A spraying drone needs one radar looking level ahead and one looking straight down. Both hang under the sloping front of its plastic tank, on the part wanted here.

Datum: foot of the slope, on the centreline, 121 mm above the ground.
- The slope rises forward at 42°. Four of its M4 threaded inserts are for this part, at 38 mm either side, 114 and 166 mm up the slope. Their heads stand 1.5 mm proud, and shrinkage may move them by 0.7 mm.
- Forward radar with its frame: 84 mm wide, 82 mm high, four M4 bolts on 72 x 42 mm, with nuts behind.
- Height radar: 46 x 46 x 18 mm, M3 threads in its back on 30 x 30 mm.
- A drain cap reaches forward to 6 mm behind the datum.
- Nothing may come within 50 mm of the ground.
- The radars weigh 95 g and 55 g. Vibration, spray and rinsing water.
- 3,000 a year.

Three flat faces at set angles make a folded strip: one laser-cut blank of 5052-H32 with two bends, then anodised. This alloy bends without cracking at an inside radius equal to its 2 mm thickness.

The strip is 92 mm wide, 4 mm more than the forward radar's frame on each side. The top face lies on the insert heads along the slope. Its holes are 5.6 mm for M4 screws, which allows 0.8 mm of movement, enough for the tank's scatter.

A 48° bend turns the plate upright, 62 mm ahead of the datum, so the radar looks level. This face is 93 mm high and takes the 82 mm frame between the two bends.

A right-angle bend then leads 56 mm back as a foot, 42 mm below the datum, with 3.4 mm holes for the height radar. The foot ends 12 mm ahead of the drain cap. The radar under it reaches 60 mm below the datum, which leaves 61 mm to the ground.

The part in build123d (millimetres):

```python
"""Nose plate. y points forward and z up; the datum, the foot of the slope, lies at (0, 140, -104)."""

import math
from build123d import *

CLEAR_3 = 3.4
CLEAR_4 = 4.5
TANK_TOP = 80
TANK_REAR = -152
TANK_BELLY = -77
TANK_SUMP = -104
TANK_SIDE = [(TANK_REAR, 47), (TANK_REAR, -30), (-118, TANK_BELLY), (12, TANK_BELLY), (76, TANK_SUMP), (140, TANK_SUMP),
             (320, 58), (320, TANK_TOP), (-70, TANK_TOP)]
INSERT_FLANGE = 1.5
PROW_INSERT_X = 38
PROW_ROWS = (48, 114, 166)
LOOSE_4 = 5.6
RADAR_SCREWS = (72, 42)
RADAR_PLATE_T = 2
NOSE_PLATE_W, NOSE_PLATE_Y, NOSE_PLATE_Z, NOSE_PLATE_FOOT, NOSE_RADAR_Z = 92, 202, -146, 56, -99
HEIGHT_RADAR, HEIGHT_SCREWS = (46, 46, 18), (30, 30)
CUT = Mode.SUBTRACT
DOWN = (0, 0, -1)


def grid(size):
    return [(sx * size[0] / 2, sy * size[1] / 2) for sx in (-1, 1) for sy in (-1, 1)]


def corners(points):
    """Each corner of an outline, anticlockwise: place, radius, and the ways to its neighbours."""
    if sum(a[0] * b[1] - b[0] * a[1] for a, b in zip(points, points[1:] + points[:1])) < 0:
        points = points[::-1]
    for before, here, after in zip(points[-1:] + points[:-1], points, points[1:] + points[:1]):
        at = Vector(*here[:2])
        yield at, sum(here[2:]), (Vector(*before[:2]) - at).normalized(), (Vector(*after[:2]) - at).normalized()


def sides(points):
    runs = []
    for at, r, back, on in corners(points):
        half = math.radians(back.get_angle(on)) / 2
        runs.append([at + back * (r / math.tan(half)), at + (back + on).normalized() * (r / math.sin(half) - r), at + on * (r / math.tan(half))] if r else [at])
    edges = []
    for run, following in zip(runs, runs[1:] + runs[:1]):
        edges += [Edge.make_three_point_arc(*run)] if len(run) == 3 else []
        edges += [Edge.make_line(run[-1], following[0])] if (run[-1] - following[0]).length > 1e-6 else []
    return edges


def outline(points, plane=Plane.XY):
    """A sketch through corners (u, v) or (u, v, radius)."""
    return plane.location * Face(Wire(sides(points)))


def rod(d, start, end, d_end=None):
    way = Vector(end) - Vector(start)
    plane = Plane(start, z_dir=way)
    return Solid.make_cone(d / 2, d_end / 2, way.length, plane) if d_end else Solid.make_cylinder(d / 2, way.length, plane)


PROW_SLOPE = Vector(0, *TANK_SIDE[6]) - Vector(0, *TANK_SIDE[5])
PROW = Plane((0, *TANK_SIDE[5]), x_dir=(-1, 0, 0), z_dir=(0, PROW_SLOPE.Z, -PROW_SLOPE.Y)).location  # z points out, y up the slope


def nose_plate_corners():
    """Its outer skin (y, z): down the prow's slope, down behind the radar, and back along the foot."""
    top = (PROW * Pos(0, PROW_ROWS[-1] + 10, INSERT_FLANGE + RADAR_PLATE_T)).position
    return [(top.Y, top.Z), (NOSE_PLATE_Y, top.Z - (top.Y - NOSE_PLATE_Y) * PROW_SLOPE.Z / PROW_SLOPE.Y), (NOSE_PLATE_Y, NOSE_PLATE_Z),
            (NOSE_PLATE_Y - NOSE_PLATE_FOOT, NOSE_PLATE_Z)]


NOSE_RADAR = Plane((0, NOSE_PLATE_Y, NOSE_RADAR_Z), x_dir=(1, 0, 0), z_dir=(0, 1, 0)).location
HEIGHT_MOUNT = Plane((0, NOSE_PLATE_Y - NOSE_PLATE_FOOT + HEIGHT_RADAR[1] / 2, NOSE_PLATE_Z), x_dir=(1, 0, 0), z_dir=DOWN).location
PROW_SCREWS = [PROW * Pos(s * PROW_INSERT_X, y, INSERT_FLANGE + RADAR_PLATE_T) for y in PROW_ROWS[1:] for s in (-1, 1)]
NOSE_PLATE_HOLES = [(LOOSE_4, PROW_SCREWS), (CLEAR_4, [NOSE_RADAR * Pos(*at) for at in grid(RADAR_SCREWS)]),
                    (CLEAR_3, [HEIGHT_MOUNT * Pos(*at) for at in grid(HEIGHT_SCREWS)])]

t, out = RADAR_PLATE_T, Plane(PROW).z_dir
top, knee, heel, toe = nose_plate_corners()
with BuildPart() as part:
    extrude(outline([top, (*knee, t), (*heel, 2 * t), toe, (toe[0], toe[1] + t), (heel[0] - t, heel[1] + t, t),
                     (knee[0] - t, knee[1] + t * (out.Y - 1) / out.Z, 2 * t), (top[0] - t * out.Y, top[1] - t * out.Z)], Plane.YZ), NOSE_PLATE_W / 2, both=True)
    add([place * rod(d, (0, 0, 1), (0, 0, -t - 1)) for d, places in NOSE_PLATE_HOLES for place in places], mode=CUT)

result = part.part
```
